Datum: tank axis, floor's underside; z up.
- Closes a 16 litre ABS tank (157 N of liquid) airtight, and leads mist up through it.
- Tank: rebate 352 by 310 up to z = 3; hole of 84 in its top at z = 186 to 189.
- A 75 mm pipe stands at z = 177. It must seal, and pull out by hand.
- Basin below: mouth 250 by 190, corner radius 20, rim at z = -9, liquid at z = -46. A notch 16 wide at y = -60 runs out to x = 145, its floor at z = -36. Turned round, the tank must not feed.
- Fountains rise at (±28, ±28), 20 wide. Air enters at (-96, 36), z = -7.
- Valve at (88, -60): 5 mm stem, 20 mm soft disc, lifted 2 mm from below by a lever that runs from y = -66 to 51, its top at z = -23; at least 0.05 l/min, under a 28 mm rubber strainer.
- Vent: 12 mm pipe at (-30, -70), its air taken at z = -30.
- The valve's height must hold as the tank fills.
- 1,000 a year.

It has to be cemented airtight to an ABS tank, so it is ABS too, and moulding makes duct, valve seat and vent socket in one piece.

A bell 124 mm across covers the fountains, whose edges lie 50 mm from the axis. It narrows to an 83.4 mm duct that fills the tank's top hole. The pipe stands on a ledge in a 75.4 mm socket, 30 deep, with an O-ring. No core could leave that ring's groove, so it is milled.

The floor is 3 mm with 2.4 mm ribs. The outer ribs start 0.5 mm above the basin's rim and come to bear as the floor sags, which holds the valve's height. A skirt enters the basin with about 1 mm of play. A key rib fits the notch one way only; turned round, the tank stands on it, and nothing lifts the valve.

The disc seals on a 0.3 mm bead round two 2.5 mm ports, which pass about 0.66 l/min from a full tank.

The part in FreeCAD (millimetres):

```python
"""Tank floor. Ribbed floor with a bell over the four fountains, the mist duct and pipe socket, the keyed skirt that dips into the basin, the valve's guide, and the vent's mouth and socket."""

import FreeCAD as App
import Part
from FreeCAD import Vector
from math import atan2, cos, degrees, radians, tan

WALL = 3  # moulded covers
THIN = 2  # small mouldings
WAIST_Z = 450
SEAM_Z = 557
BODY_W, BODY_D, BODY_DRAFT, SKIRT_DRAFT, BODY_CHAMFER, BODY_BLEND = 357, 315, 1.5, 0.6, 11, 8  # width and depth at the seam
STEP_H = 5
BASIN_W = 250
BASIN_D = 190
BASIN_R = 20
KEY_Y = -60
KEY_TO = 138
LEVER_X = 88
PIVOT_Y = -42
VALVE_ARM = 18
TANK_FLOOR_Z, TANK_RIM, TANK_RIB, BAFFLE_H, TANK_SKIRT_Z, VALVE_GUIDE, VALVE_STEM_D = 571, 8, 2.4, 18, 541, 8, 5
TANK_SAG, BELL_D, BELL_H, BELL_CONE = 0.5, 124, 69, 25
VENT_AT = (-30, -70)
VENT_D = 12
VENT_BORE = 9
VENT_SOCKET = 12
PIPE_D = 75
PIPE_Z = 748
PIPE_SOCKET = 30
DUCT_D = 83.4
DUCT_SEAT = 75.4
ORING_ROOM = 1.6
ORING_GROOVE = 2.7
DUCT_ORING_DOWN = 9
VALVE_BEAD_R = 8.9
VALVE_BEAD_H = 0.3
VALVE_PORT_D, VALVE_PORT_R = 2.5, 6.5  # 0.7 l/min from a full tank
STRAINER_D = 28
STRAINER_GAP = 5
STRAINER_SEAT = 27.2
STRAINER_SEAT_H = 4
VALVE_AT = (LEVER_X, PIVOT_Y - VALVE_ARM)
ORIGIN = Vector(0, 0, 0)
UP = Vector(0, 0, 1)


def slope(angle):
    return tan(radians(angle))


def turned(*points):
    """A round piece, from its (r, z) section revolved about z."""
    section = [Vector(r, 0, z) for r, z in points]
    return Part.Face(Part.makePolygon(section + section[:1])).revolve(ORIGIN, UP, 360)


def blended(points, r, z):
    """The outline at height z through the points, counterclockwise, with its corners rounded."""
    corners = [Vector(x, y, z) for x, y in points]
    arcs = []
    for i, corner in enumerate(corners):
        before = (corner - corners[i - 1]).normalize()
        after = (corners[(i + 1) % len(corners)] - corner).normalize()
        turn = before.getAngle(after)
        centre = corner - before * (r * tan(turn / 2)) + Vector(-before.y, before.x, 0) * r
        start = degrees(atan2(before.y, before.x)) - 90
        arcs.append(Part.makeCircle(r, centre, UP, start, start + degrees(turn)))
    edges = []
    for i, arc in enumerate(arcs):
        following = arcs[(i + 1) % len(arcs)]
        edges += [arc, Part.makeLine(arc.valueAt(arc.LastParameter), following.valueAt(following.FirstParameter))]
    return Part.Wire(edges)


def rounded(w, l, r, z=0, at=(0, 0)):
    x, y = at
    return blended([(x - w / 2, y - l / 2), (x + w / 2, y - l / 2), (x + w / 2, y + l / 2), (x - w / 2, y + l / 2)], r, z)


def drafted(w, l, r, z0, z1, draft, at=(0, 0)):
    """A round-cornered block, w by l at z0, that narrows by the draft toward z1."""
    inward = abs(z1 - z0) * slope(draft)
    return Part.makeLoft([rounded(w, l, r, z0, at), rounded(w - 2 * inward, l - 2 * inward, r - inward, z1, at)], True, True)


def bore(x, y, z, d, depth):
    """A round hole that runs down from the place."""
    return Part.makeCylinder(d / 2, depth, Vector(x, y, z - depth))


def body_size(z, inset=0.0):
    """Half width and half depth of the atomizer housing and tank at height z."""
    grown = (SEAM_Z - max(z, WAIST_Z)) * slope(BODY_DRAFT) + max(WAIST_Z - z, 0) * slope(SKIRT_DRAFT) - inset
    return BODY_W / 2 + grown, BODY_D / 2 + grown


def octagon(a, b, c):
    return [(a - c, -b), (a, c - b), (a, b - c), (a - c, b), (c - a, b), (-a, b - c), (-a, c - b), (c - a, -b)]


def body_outline(z, base, inset=0.0):
    """The chamfered plan of the body at height z, for a piece whose origin lies at base."""
    return blended(octagon(*body_size(z, inset), BODY_CHAMFER - 0.6 * inset), BODY_BLEND - inset, z - base)


def strainer_jaws():
    """Two jaws with a lead-in squeeze the strainer's rubber rim; the last of the liquid runs through the gaps between them."""
    r, h = STRAINER_SEAT / 2, STRAINER_SEAT_H
    ring = turned((r, 0), (r + THIN + 0.1, 0), (r + THIN, h), (r + 0.7, h), (r, h - 1.2))
    return ring.cut(Part.makeBox(2 * STRAINER_D, STRAINER_GAP, h, Vector(-STRAINER_D, -STRAINER_GAP / 2, 0)))


grooved = True

ledge, top, skirt = PIPE_Z - TANK_FLOOR_Z, PIPE_Z + PIPE_SOCKET - TANK_FLOOR_Z, TANK_SKIRT_Z - TANK_FLOOR_Z
r, bell, seat, lean, neck = DUCT_D / 2, BELL_D / 2, DUCT_SEAT / 2, slope(0.6), BELL_H + BELL_CONE

p = drafted(BASIN_W - 2, BASIN_D - 2, BASIN_R - 1, 0, skirt, 1)
p = p.makeChamfer(1.2, [e for e in p.Edges if e.BoundBox.ZMax < skirt + 0.1])
p = p.cut(drafted(BASIN_W - 8, BASIN_D - 8, BASIN_R - 4, 0, skirt, -1))

plate = Part.makeLoft([body_outline(TANK_FLOOR_Z + z, TANK_FLOOR_Z, THIN + 0.1) for z in (-TANK_RIM, WALL)], True)
plate = plate.cut(Part.makeLoft([body_outline(TANK_FLOOR_Z + z, TANK_FLOOR_Z, THIN + WALL - 0.2) for z in (-TANK_RIM, 0)], True))
added = [plate]

# the outer ribs come to bear on the housing as the tank fills, so that the valve keeps its height; over the lever none is deep
for turn in range(0, 180, 45):
    across, slant = turn != 0, cos(radians(45)) if turn % 90 else 1
    rib = drafted(2 * body_size(TANK_FLOOR_Z, WALL + 0.7)[across] / slant, TANK_RIB, 0.5, 0, SEAM_Z + STEP_H + TANK_SAG - TANK_FLOOR_Z, 0.8)
    added.append(rib.rotated(ORIGIN, UP, turn))
    if across:
        baffle = drafted((BASIN_D - 5) / slant, TANK_RIB, 0.5, 0, -BAFFLE_H, 0.8)
        added.append(baffle.rotated(ORIGIN, UP, turn))
key = KEY_TO - BASIN_W / 2 + WALL
added.append(drafted(key, TANK_RIB, 0.5, 0, skirt, 0.8, (KEY_TO - key / 2, KEY_Y)))  # turned round, the tank stands on it, and the valve stays shut

dome = turned((0, -BAFFLE_H), (bell - 0.2, -BAFFLE_H), (bell, 0), (bell - BELL_H * lean, BELL_H), (r + (top - neck) * lean, neck), (r, top), (0, top))
added.append(dome.rotated(ORIGIN, UP, 90))  # its seam lies within a baffle
removed = [turned((0, -BAFFLE_H), (bell - WALL + BAFFLE_H * lean, -BAFFLE_H), (bell - WALL - BELL_H * lean, BELL_H - 1), (r - WALL + (top - neck) * lean, neck - 1), (r - WALL + (top - ledge + WALL) * lean, ledge - WALL),
                  (seat - 2.6, ledge - WALL), (seat - 2.6, ledge), (seat, ledge), (seat + (PIPE_SOCKET - 2) * lean, top - 2), (seat + 1.2, top), (0, top))]
if grooved:
    removed.append(Part.makeCylinder(PIPE_D / 2 + ORING_ROOM, ORING_GROOVE, Vector(0, 0, top - DUCT_ORING_DOWN - ORING_GROOVE / 2)))  # for an O-ring 75 x 2

added.append(Part.makeCone(4.3, 4.5, VALVE_GUIDE, Vector(*VALVE_AT, -VALVE_GUIDE)))
bead = turned(*[(VALVE_BEAD_R + u, WALL + h) for u, h in ((-0.6, 0), (0.6, 0), (0.25, VALVE_BEAD_H), (-0.25, VALVE_BEAD_H))])
added.append(bead.translated(Vector(*VALVE_AT, 0)))  # the seat, which bites into the seal
added.append(strainer_jaws().translated(Vector(*VALVE_AT, WALL)))

vent, vent_bore, mouth = VENT_D / 2 + 0.02, VENT_BORE / 2, WALL + VENT_SOCKET
vent_wall = turned((0, skirt), (vent_bore + THIN, skirt), (vent_bore + THIN + 0.3, 0), (vent + THIN + 0.2, WALL), (vent + THIN, mouth), (0, mouth))
vent_hole = turned((0, skirt), (vent_bore, skirt), (vent_bore - 0.3, WALL), (vent, WALL), (vent + 0.12, mouth), (0, mouth))
added.append(vent_wall.translated(Vector(*VENT_AT, 0)))
removed.append(vent_hole.translated(Vector(*VENT_AT, 0)))

removed.append(bore(*VALVE_AT, WALL, VALVE_STEM_D + 0.4, WALL + VALVE_GUIDE))
for side in (-1, 1):
    removed.append(bore(VALVE_AT[0] + side * VALVE_PORT_R, VALVE_AT[1], WALL, VALVE_PORT_D, WALL))

p = p.multiFuse(added)
for hole in removed:
    p = p.cut(hole)

result = p.removeSplitter()
Part.show(result)
```
